The deck closes the top of a pool cleaner behind its nose, carries the lid and holds the side panels' upper edges, in sun and chlorinated water. In mm from the middle plane (y), the ground (z) and a cross plane (x, forward), it rests on tub bosses at x −142, y ±72, z 100 and on pump bosses at 58, ±110, z 221.5, all bored for 3.5 screws. A basket spanning x −113 to 23 and y ±94, with a 22 mm wide latch on each side at x −58 that reaches y ±96.4, lifts out through it; the lid's feet come down to z 224, and its leaf swings 100° on 3 mm pins at x 28.4, z 245.6, with eyes from y 22.5 to 34 each side. A lid catch is screwed on at −134, ±35, a rear cover clips on at −55, ±112 and −120, ±104, a hood lies over the tray's front and shares the screws at 58, ±110, and the pumps must not draw water from under the lid. Yearly need: 30,000.

Two levels have to be joined: a tray at z 224 for the lid's feet, and tub bosses 124 mm lower. Two tapered wells reach down from the tray, with an 8.6 mm bore for the screw's head and a 2.5 mm floor at the boss. Ordinary short screws then hold the deck from above.

ASA stands the sun, and moulding gives rails, tray and wells in one piece, with walls of 2.5 mm, or 2.1 mm in the wells. The tray's opening clears the basket by 0.6 mm at its lower edge and widens upward to guide it in.

Bulkheads at the front and rear of the tray part the room under the lid from the pumps, but hard edges alone would not shut it off: they leave 0.6 mm open round the basket, about 370 mm² in all, with more at its latches, 1 mm over the bulkheads, and about 11 mm² at each of the rear cover's four clips. So soft pieces of EPDM, which stands chlorinated water, are glued to the moulded deck. A lip under the tray stands 1.5 mm into the opening, since a basket pushed to one side leaves 1.2 mm on the other, and 2.5 mm into the latches' notches, where about 2 mm can open. It is only 0.5 mm thick, so that it folds down easily as the basket goes in. On top of each bulkhead lies a closed-cell sponge strip, 2 mm wide and 1.5 mm thick, which the hood or the rear cover squeezes by a third. A soft cap, 6 mm deep, shuts each clip's slot from below. Each hinge lug is 11 mm wide and bored 2.95 mm, so that the 3 mm pin is a press fit. A wall beside it stops the lid's leaf at 100°. Slots in the rails let trapped air out when the machine sinks. Lugs inside the skirt trap the side panels' tongues.

CAD program (CadQuery, mm):

```python
"""Deck."""

import math
from functools import cache
import cadquery as cq

WALL = 2.5
DRAFT, LEAST_DRAFT = math.tan(math.radians(0.7)), math.tan(math.radians(0.55))
SEAM = 0.3  # gap between neighbouring shells
SIDES = (1, -1)  # left, right
PILOT_SMALL = 2.3
BOSS_SMALL = 6
CLEAR = 3.9
PLAN_LOW = ((90, 170.5), (43, 171), (0, 170), (-45, 168), (-90, 162.5), (-121, 155), (-150, 140.5), (-172, 114), (-184, 70), (-190, 0))
PLAN_HIGH = ((90, 164.5), (43, 165), (0, 164.5), (-45, 161.5), (-86, 157.5), (-115, 150.5), (-139, 137), (-154, 109), (-161.5, 65), (-165, 0))
LOW_EDGE = (136, 0.0875)
HIGH_EDGE = (220, -0.04)
SPLIT_X = 76
FLANK_EDGE = ((48, 136), (66, 222))  # the side panels' slanted front edge, as (x, z)
FLANK_TABS = (-5, -75, -135)
TOP_Y = (0, 60, 100, 128, 150, 176)
TOP_ROWS = ((92, 247, 245.5, 241, 234, 227.5, 217.5), (39, 253.3, 252.5, 247.5, 239, 230, 218), (-14, 254, 253.2, 248.5, 241, 232, 219.5),
            (-67, 251, 250, 246, 239.5, 232, 221), (-120, 243.5, 242.5, 239.5, 235.5, 230.5, 222), (-173, 231, 231, 230, 228, 225, 219))
RAIL_SEAM = ((92, 123, 0), (15, 129, 600), (-90, 120.5, 600), (-180, 102, 0))
RAIL_VENTS = ((49, 144), (-67, 139))
HOOD_SCREW = (58, 110)
TRAY_Z, HINGE, HINGE_Y, LID_OPEN = 224, (28.4, 245.6), 34, 100
HINGE_PIN = 3
LUG_W = 11
TONGUE = (10, 0.9)
TONGUE_W = 11.5
DECK_WELL, WELL_Z, TRAY_FRONT = (-142, 72), 100, 47
REAR_DECK_CLIPS = ((-55, 112), (-120, 104))
CATCH_SCREW = (-134, 35)
NOSE = (165.5, 173, 119)
NOSE_FULL = (2.9, 3.8, 2.6)
NOSE_MID = 135
BASKET = ((23, 94, 9.5), (-113, 94, 24))
BASKET_GRIP_X = -58
LATCH_W = 22
STRIP_GAP = 1  # over the bulkheads, for a sponge strip 1.5 thick


def spot(axis, u, v, w):
    """The point (u, v) of a sketch across that axis, w along it: z has (x, y), y has (x, z), x has (y, z)."""
    return cq.Vector(*{"z": (u, v, w), "y": (u, w, v), "x": (w, u, v)}[axis])


def rect(u0, u1, v0, v1):
    return [(u0, v0), (u1, v0), (u1, v1), (u0, v1)]


def about(u, v, width, height):
    return rect(u - width / 2, u + width / 2, v - height / 2, v + height / 2)


def both_halves(half):
    """A plan from its left half."""
    return [*half, *[(c[0], -c[1], *c[2:]) for c in reversed(half) if c[1]]]


def left_and_right(*places):
    return [(x, side * y) for x, y in places for side in SIDES]


def polar(r, angle, centre=(0, 0)):
    return centre[0] + r * math.cos(math.radians(angle)), centre[1] + r * math.sin(math.radians(angle))


def chain(points):
    """Lines through the points; a pair (via, end) gives an arc."""
    edges, here = [], points[0]
    for step in [*points[1:], points[0]]:
        end = step[1] if isinstance(step, tuple) else step
        if (end - here).Length > 1e-6:
            edges.append(cq.Edge.makeThreePointArc(here, *step) if isinstance(step, tuple) else cq.Edge.makeLine(here, end))
        here = end
    return cq.Wire.assembleEdges(edges)


def outline(corners, axis, w, grow=0):
    """A polygon of (u, v, corner radius), grown by so much all round."""
    flat = [cq.Vector(c[0], c[1]) for c in corners]
    turn = math.copysign(1, sum(a.cross(b).z for a, b in zip(flat, flat[1:] + flat[:1])))
    at = lambda p: spot(axis, p.x, p.y, w)
    points = []
    for k, corner in enumerate(corners):
        come, go = (flat[k] - flat[k - 1]).normalized(), (flat[(k + 1) % len(flat)] - flat[k]).normalized()
        out = cq.Vector(come.y + go.y, -come.x - go.x) * turn
        tip = flat[k] + out * (grow / (1 + come.dot(go)))
        if len(corner) > 2 and corner[2]:
            r = max(corner[2] + grow * turn * math.copysign(1, come.cross(go).z), 0.2)
            half = math.acos(come.dot(go)) / 2
            points += [at(tip - come * (r * math.tan(half))),
                       (at(tip + (go - come).normalized() * (r / math.cos(half) - r)), at(tip + go * (r * math.tan(half))))]
        else:
            points.append(at(tip))
    return chain(points)


def slab(corners, axis, w0, w1, grow=0, grow_end=None):
    """The outline drawn out along the axis from w0 to w1; a different growth at the end gives draft."""
    if grow_end is None:
        return cq.Solid.extrudeLinear(cq.Face.makeFromWires(outline(corners, axis, w0, grow)), spot(axis, 0, 0, w1 - w0))
    return cq.Solid.makeLoft([outline(corners, axis, w0, grow), outline(corners, axis, w1, grow_end)], True)


def rib(corners, axis, root, tip, grow=0):
    """A slab that has its size at the root and narrows by the draft toward the tip."""
    return slab(corners, axis, root, tip, grow, grow - DRAFT * abs(tip - root))


def post(axis, u, v, w0, w1, d, d_end=None):
    foot, way = spot(axis, u, v, w0), spot(axis, 0, 0, w1 - w0)
    if d_end is None:
        return cq.Solid.makeCylinder(d / 2, abs(w1 - w0), foot, way)
    return cq.Solid.makeCone(d / 2, d_end / 2, abs(w1 - w0), foot, way)


def boss(axis, u, v, root, tip, d):
    """A post that is d across at its tip, with draft."""
    return post(axis, u, v, root, tip, d + 2 * DRAFT * abs(tip - root), d)


def core_pin(axis, u, v, mouth, end, d):
    """A moulded hole that is d across at its mouth, with the least draft."""
    return post(axis, u, v, mouth, end, d, d - 2 * LEAST_DRAFT * abs(end - mouth))


def level(edge, x):
    return edge[0] + edge[1] * x


def above(edge):
    """All that lies above one of the hull's tilted planes."""
    return slab([(-260, level(edge, -260)), (260, level(edge, 260)), (260, 320), (-260, 320)], "y", -260, 260)


def box(x0, x1, y0, y1, z0, z1):
    return cq.Solid.makeBox(x1 - x0, y1 - y0, z1 - z0, cq.Vector(x0, y0, z0))


def pair(*shapes):
    return [*shapes, *(shape.mirror("XZ") for shape in shapes)]


def group(shapes):
    """Several shapes on one workplane."""
    return cq.Workplane("XY").newObject(shapes)


def arch(points, steps=None):
    """A smooth curve through the points, shut by a line."""
    return cq.Wire.assembleEdges([cq.Edge.makeSpline(points, parameters=steps or list(range(len(points)))),
                                  cq.Edge.makeLine(points[-1], points[0])])


def hull_plan(height, inset=0):
    """The hull's plan at that share of the side panels' height."""
    plan = [cq.Vector(*a) + (cq.Vector(*b) - cq.Vector(*a)) * height for a, b in zip(both_halves(PLAN_LOW), both_halves(PLAN_HIGH))]
    ways = [(plan[min(k + 1, len(plan) - 1)] - plan[max(k - 1, 0)]).normalized() for k in range(len(plan))]
    return [p + cq.Vector(-t.y, t.x) * inset for p, t in zip(plan, ways)]


def hull_wire(plan, edge):
    low, steps = both_halves(PLAN_LOW), [0]
    for a, b in zip(low, low[1:]):
        steps.append(steps[-1] + math.dist(a, b) / 100)
    return arch([cq.Vector(p.x, p.y, level(edge, p.x)) for p in plan], steps)


def between(low, high, share):
    return tuple(a + (b - a) * share for a, b in zip(low, high))


@cache
def hull(inset=0):
    """The envelope of flanks, rear panel, pillars and rails."""
    return cq.Solid.makeLoft([hull_wire(hull_plan(h, inset), between(LOW_EDGE, HIGH_EDGE, h)) for h in (-0.3, 1.5)], True)


@cache
def under_top(drop=0):
    """All that lies under the crown of rails, lid and rear deck."""
    wires = []
    for x, *heights in TOP_ROWS:
        half = list(zip(TOP_Y, heights))
        crown = [cq.Vector(x, -y, z - drop) for y, z in reversed(half[1:])] + [cq.Vector(x, y, z - drop) for y, z in half]
        feet = [cq.Vector(x, side * TOP_Y[-1], 90) for side in SIDES]
        wires.append(cq.Wire.assembleEdges([cq.Edge.makeSpline(crown, parameters=[p.y / 100 + 2 for p in crown]),
                                            *(cq.Edge.makeLine(a, b) for a, b in zip([crown[-1], *feet], [*feet, crown[0]]))]))
    return cq.Solid.makeLoft(wires)


def oval(a, b, p, n, turn):
    """A point of a full oval of half sizes a and b."""
    c, s = math.cos(math.radians(turn)), math.sin(math.radians(turn))
    r = [0.5, 1.6]
    for _ in range(40):
        middle = sum(r) / 2
        r[abs(middle * c) ** p + abs(middle * s) ** n > 1] = middle
    return a * r[0] * c, b * r[0] * s


@cache
def dome(inset=0):
    """The hood's body."""
    (a, b, c), (p, n, m) = (size - inset for size in NOSE), NOSE_FULL
    wires = []
    for turn in range(7, 69, 6):
        x = a * math.sin(math.radians(turn + 4))
        left = 1 - (x / a) ** p
        x = x if turn > 7 else 15
        wires.append(arch([cq.Vector(x, y, NOSE_MID + z)
                           for y, z in (oval(b * left ** (1 / n), c * left ** (1 / m), n, m, t) for t in range(10, 171, 10))]))
    return cq.Solid.makeLoft(wires)


def hull_point(height, inset, x):
    """Where the hull, so far inside, passes that x on the left flank."""
    wire = hull_wire(hull_plan(min(max(height, 0), 1), inset), between(LOW_EDGE, HIGH_EDGE, height))
    curve = max(wire.Edges(), key=lambda e: e.Length())
    ends = [0, 0.5]
    for _ in range(24):
        p = curve.positionAt(sum(ends) / 2)
        ends[p.x < x] = sum(ends) / 2
    return cq.Vector(x, p.y, p.z)


def hull_block(x, section, length=12):
    """A tab or lug that follows the hull; its section is a list of (height, inset)."""
    return cq.Solid.makeLoft([chain([hull_point(h, inset, x + end) for h, inset in section]) for end in (-length / 2, length / 2)], True)


def tongue_stops(root, tip):
    """Lugs behind the tongues."""
    section = ((root, 5.2), (tip, 5.4), (tip, 7), (root, 7.2))
    return pair(*(hull_block(x, section) for x in FLANK_TABS))


def clip_slot(x, y, seat):
    barb = slab([(y + 2, seat), (y + 1.3, seat), (y + 0.3, seat - 1.6), (y + 0.3, seat - WALL), (y + 2, seat - WALL)], "x", x - 2.2, x + 2.2)
    return box(x - 5.3, x + 5.3, y - 2, y + 1.3, seat - WALL - 1, seat + 1).cut(barb)


def flank_outline():
    """The side panels from the side, with their rounded front corners."""
    (x0, z0), (x1, z1) = FLANK_EDGE
    k = (z1 - z0) / (x1 - x0)

    def meet(edge, lift):
        x = (edge[0] + lift - z0 + x0 * k) / (k - edge[1])
        return x, level(edge, x) + lift

    return [(-220, level(LOW_EDGE, -220) - 1.2), (*meet(LOW_EDGE, -1.2), 8), (*meet(HIGH_EDGE, -SEAM / 2), 9),
            (-220, level(HIGH_EDGE, -220) - SEAM / 2)]


@cache
def crown(inset=0):
    """Rails and rear deck as one solid."""
    body = hull(inset).intersect(under_top(inset * 1.05)).clean().Solids()[0]
    return body if inset else body.fillet(2.2, [e for e in body.Edges() if e.Length() > 400 and e.Center().z > 200])


def well(grow=0):
    """The sunk middle of the deck, between the rails."""
    return slab(both_halves(RAIL_SEAM), "z", TRAY_Z - grow, 265, grow - 0.2, grow + 0.4)


def tray_limit(inset=8):
    """The tray ends short of the rear deck's skirt."""
    return cq.Solid.extrudeLinear(cq.Face.makeFromWires(hull_wire(hull_plan(1, inset), (200, 0))), cq.Vector(0, 0, 70))


def hinge_pin_holes(d):
    return pair(post("y", *HINGE, HINGE_Y - TONGUE_W - 0.2, 60, d))


def hinge_lug():
    """Carries a pin, and the wall on which the leaf's tongue stops the lid."""
    (x, z), floor, back = HINGE, TRAY_Z - WALL, BASKET[0][0] + 1
    tip = polar(math.hypot(*TONGUE), math.degrees(math.atan2(*TONGUE[::-1])) - LID_OPEN, HINGE)
    inner, outer, top = HINGE_Y - TONGUE_W - 0.6, HINGE_Y + 0.2, tip[1] - 1.8
    eye = slab([(back, floor), (x + 3.3, floor), (x + 3, z + 3.2, 3), (back + 0.3, z + 3.2, 3)], "y", outer - 1, outer + LUG_W + 1)
    eye = eye.intersect(rib(rect(0, 60, outer, outer + LUG_W), "z", floor, z + 4))
    web = slab([(back + 0.5, floor), (TRAY_FRONT + 7, floor), (TRAY_FRONT - 0.5, z + 1), (TRAY_FRONT - 1.5, z + 1), (TRAY_FRONT - 1.8, top),
                (back + 0.5, top)], "y", 0, 60)
    webs = [web.intersect(rib(rect(0, 60, y, y + WALL), "z", floor, z + 2))
            for y in (inner - WALL, outer + 0.1, outer + LUG_W - WALL - 0.1)]
    stop = rib(rect(back + 0.1, tip[0] + DRAFT * (tip[1] - floor), inner - 1, outer + 1), "z", floor, tip[1] + 1.2)
    return eye.fuse(stop, *webs).cut(lug_pocket())


def lug_pocket():
    return rib(about(HINGE[0] - 0.6, HINGE_Y + 0.2 + LUG_W / 2, 2.8, LUG_W - 4.6), "z", TRAY_Z - WALL - 1, HINGE[1] - 5)


def bulkheads():
    """They part the room under the lid from the pumps' suction; a sponge strip on each fills the gap over it."""
    front = rib(rect(TRAY_FRONT - 2.3, TRAY_FRONT, -135, 135), "z", TRAY_Z - 1, 255).intersect(dome(WALL + STRIP_GAP))
    edge = lambda foot, top: cq.Solid.makeLoft([hull_wire(hull_plan(1, inset), (z, 0)) for inset, z in ((foot, TRAY_Z - 1), (top, 246))], True)
    rear = (edge(8.2, 8.5).cut(edge(10.4, 10.1))
            .intersect(box(-200, -100, -130, 130, 200, 260))
            .intersect(under_top(WALL * 1.05 + STRIP_GAP)))
    return [wall.intersect(well(WALL / 2)) for wall in (front, rear)]


deck = (
    cq.Workplane(obj=crown())
    .intersect(above(LOW_EDGE))
    .intersect(box(-250, SPLIT_X, -250, 250, 0, 300))
    .cut(crown(WALL))
    .cut(group([slab(flank_outline(), "y", -200, 200, SEAM), well()]))
)

# the tray under lid, hood and rear deck; a soft lip is glued under its opening's edge, and a soft cap under each clip's slot
tray = (
    cq.Workplane(obj=well(WALL))
    .cut(well())
    .intersect(under_top(WALL / 2))
    .intersect(tray_limit())
    .intersect(box(-250, SPLIT_X - 1, -250, 250, 0, 300))
)
basket = both_halves(BASKET)
deck = (
    deck.union(tray)
    .cut(group([slab(basket, "z", 210, TRAY_Z - 1, 0.6), slab(basket, "z", TRAY_Z - 1, TRAY_Z + 0.1, 0.6, 0.95)]))
    .cut(slab(both_halves([(90, 118), (69, 118), (69, 100, 4), (TRAY_FRONT + 0.3, 98, 6)]), "z", 210, 230))
    .cut(cq.Workplane(origin=(BASKET_GRIP_X, 0, TRAY_Z - WALL - 0.2))
         .box(LATCH_W + 2, 2 * BASKET[0][1] + 7, WALL + 0.3, centered=(True, True, False)))  # for the basket's latches
)

deck = (
    deck.union(group([*bulkheads(), *pair(hinge_lug())]))
    .cut(group([*pair(lug_pocket()), *hinge_pin_holes(HINGE_PIN - 0.05)]))
    .union(group([boss("z", x, y, TRAY_Z - 1, WELL_Z, 12.8) for x, y in left_and_right(DECK_WELL)]))
    .cut(group([boss("z", x, y, TRAY_Z + 1, WELL_Z + WALL, 8.6) for x, y in left_and_right(DECK_WELL)]))
    .cut(cq.Workplane(origin=(0, 0, WELL_Z - 1))
         .pushPoints(left_and_right(DECK_WELL, HOOD_SCREW)).circle(CLEAR / 2).extrude(TRAY_Z - WELL_Z + 2))
    .union(group([boss("z", x, y, TRAY_Z - 1, TRAY_Z - 10, BOSS_SMALL) for x, y in left_and_right(CATCH_SCREW)]))
    .cut(group([core_pin("z", x, y, TRAY_Z, TRAY_Z - 8.5, PILOT_SMALL) for x, y in left_and_right(CATCH_SCREW)]))
    .cut(group(pair(*(clip_slot(x, y, TRAY_Z) for x, y in REAR_DECK_CLIPS))))
    .union(group([stop.intersect(under_top(WALL / 2)) for stop in tongue_stops(1.14, 1.003)]))
)

# slots that let trapped air out
vents = (
    cq.Workplane(origin=(0, 0, TRAY_Z + 1))
    .pushPoints(left_and_right(*RAIL_VENTS))
    .rect(8, 2.6)
    .extrude(270 - TRAY_Z - 1)
    .edges("|Z")
    .fillet(1)
)

result = deck.cut(vents)
```
